Powder that falls beside the die table of a tablet press should stay off the oiled cams and lower punches under it, so two of these screens stand still round the turning turret, leaving free only some 58° at the front, where the feeder is mounted, and a narrow joint at the rear. Seen from the turret's axis and the top of the fixed cam plate, the moving parts reach a radius of 138 mm, and 142 mm from 96 mm height upward; fixed cams also reach 142 mm, the feeder's bracket begins at 147.5 mm, and a roll's block stands 11.4 mm high. Each screen is carried by two 2 mm steel lugs, 20 mm above the plate and 37° either side of its middle, with hollow edges of 146.2 mm radius; it bears only its own weight and the cleaner's hands, and 120 are needed a year.

Only 5.5 mm of radius is free between the moving parts and cams at 142 mm and the feeder's bracket at 147.5 mm. A thin curved sheet fits there: 1.2 mm DC01 with an inside radius of 145 mm. It stays 3 mm clear of everything inside and 1.3 mm clear of the bracket.

Each screen spans 150°. Two of them leave the 58° for the feeder and a 2° joint, and both can be the same part.

The sheet is 64 mm high and starts level with the lugs, 20 mm above the plate. Its lower edge passes 8.6 mm over the roll's block, so it needs no notch. Its upper edge ends at 84 mm, 12 mm below the turret's wider rim.

The blank is a plain strip, about 381 x 64 mm, bent to one radius. It has no holes, because the lugs are welded to its outside. Powder coating follows the welding, so the seams are covered too.

CAD program (CadQuery, mm):

```python
"""Turret shroud, drawn about the turret's axis; z = 0 is its lower edge, 20 mm above the top of the cam plate."""

import math

import cadquery as cq

TURRET_SHROUD_R = 145
TURRET_SHROUD_H = 64
TURRET_SHROUD_SPAN = (-75, 75)
SHROUD_T = 1.2


def polar(r, a):
    return r * math.cos(math.radians(a)), r * math.sin(math.radians(a))


def sector(r0, r1, a0, a1):
    mid = (a0 + a1) / 2
    return (
        cq.Workplane("XY")
        .moveTo(*polar(r1, a0))
        .threePointArc(polar(r1, mid), polar(r1, a1))
        .lineTo(*polar(r0, a1))
        .threePointArc(polar(r0, mid), polar(r0, a0))
        .close()
    )


result = sector(TURRET_SHROUD_R, TURRET_SHROUD_R + SHROUD_T, *TURRET_SHROUD_SPAN).extrude(TURRET_SHROUD_H)
```
